Design the finger-pressed pin that latches a drone's propeller, two facing each other in every hub, 800 a year. Distances are from the rotor axis, along the pin: it slides in a 4.5 mm bore that ends at 16.5 mm, and a fork with a 4.5 mm eye and a 2.3 mm gap above it stands from 6.2 to 9.5 mm, its lips bearing at 8 mm. Pushed 3.5 mm inward, the pin must let the fork lift off; let go, it must hold the hub down without play against 11 N at up to 7,000 rpm. A spring 3.1 mm across and 15.8 mm long at rest sits between the two pins and pushes each out with 3.2 N, and an M2 screw at 11 mm, its tip 1.25 mm above the pin's axis, must stop the pin at full press and keep it captive.

To hold without play, the pin wedges. It tapers at 6° a side, from 4.46 mm to 3.9 mm at 8.8 mm out, and the fork's lips bear on that cone. The tangent of 6° is 0.105, below the friction I'd expect of steel on aluminium, so the wedge shouldn't push itself back. Spin helps: 1.5 g centred at 16 mm adds 13 N outward at 7,000 rpm.

Beyond the taper a 45° lead-in drops to a 2 mm neck, which passes the 2.3 mm gap once pressed. The neck ends at 15.5 mm, where its shoulder meets the M2 screw after exactly 3.5 mm. The inner end stands at 3.8 mm, so two pressed pins stay 0.6 mm apart. A 3.3 mm pocket, 4.1 mm deep, holds the spring's end, and a 6 mm button meets the finger.

It is turned from 420 stainless in one chucking and hardened to 48 HRC, because the cone rubs at every change. The lands and taper are then ground.

CAD program (build123d, mm):

```python
"""Hub pin. z runs outward along it from 0 at the spring end, which stands 3.8 mm from the rotor axis. The keeper is the M2 screw."""

import math
from build123d import *

PIN_BORE = 4.5
PIN_PLAY = 0.04
PIN_HEAD_D = 6
PIN_STROKE = 3.5
PIN_INNER, PIN_OUTER = 3.8, 23  # the pin's ends, from the rotor axis
TAPER_ANGLE, TAPER_END, TAPER_END_D, PIN_NECK_D = 6, 8.8, 3.9, 2
SPRING_POCKET_D, SPRING_POCKET_END = 3.3, 7.9
KEEPER_Y = 11
KEEPER_D = 2
ADD, CUT = Mode.ADD, Mode.SUBTRACT


def outline(points):
    """A face through (x, y) or (x, y, corner radius)."""
    if sum(a[0] * b[1] - a[1] * b[0] for a, b in zip(points, points[1:] + points[:1])) < 0:
        points = points[::-1]
    with BuildSketch() as sketch:
        Polygon(*[p[:2] for p in points], align=None)
        for x, y, radius in (p for p in points if len(p) == 3):
            fillet(sketch.vertices().sort_by_distance((x, y, 0))[0], radius)
    return sketch.sketch


def posts(points, d, start, end, mode=ADD, plane=Plane.XY):
    """Cylinders at the points of a plane, between two offsets of it."""
    with Locations(*[plane.location * Pos(x, y, (start + end) / 2) for x, y in points]):
        Cylinder(d / 2, abs(end - start), mode=mode)


def holes(points, d, start, end, plane=Plane.XY):
    posts(points, d, start, end, CUT, plane)


def spin(profile, mode=ADD):
    """Revolves (radius, z) or (radius, z, corner radius) about z."""
    revolve(Plane.XZ * outline(profile), Axis.Z, mode=mode)


CENTRE = [(0, 0)]


def pin_outside(stock=0):
    """From the spring end to the button, without taper and neck."""
    r, head, length = (PIN_BORE - PIN_PLAY) / 2 + stock, PIN_HEAD_D / 2, PIN_OUTER - PIN_INNER
    return [(r - 0.2, 0), (r, 0.2), (r, length - 1.6), (head, length - 0.7), (head, length - 0.2), (head - 0.2, length)]


def pin_waist():
    """The taper, its 45 degree lead-in, the neck, and the shoulder that meets the keeper when the pin is pressed."""
    r, end, neck = (PIN_BORE - PIN_PLAY) / 2, TAPER_END_D / 2, PIN_NECK_D / 2
    start, shoulder = TAPER_END - (r - end) / math.tan(math.radians(TAPER_ANGLE)), KEEPER_Y + KEEPER_D / 2 + PIN_STROKE
    return [(radius, y - PIN_INNER) for radius, y in ((r, start), (end, TAPER_END), (neck, TAPER_END + end - neck), (neck, shoulder), (r, shoulder))]


outside = pin_outside()
with BuildPart() as pin:
    spin([(0, 0), *outside[:2], *pin_waist(), *outside[2:], (0, PIN_OUTER - PIN_INNER)])
    holes(CENTRE, SPRING_POCKET_D, 0, SPRING_POCKET_END - PIN_INNER)

result = pin.part
```
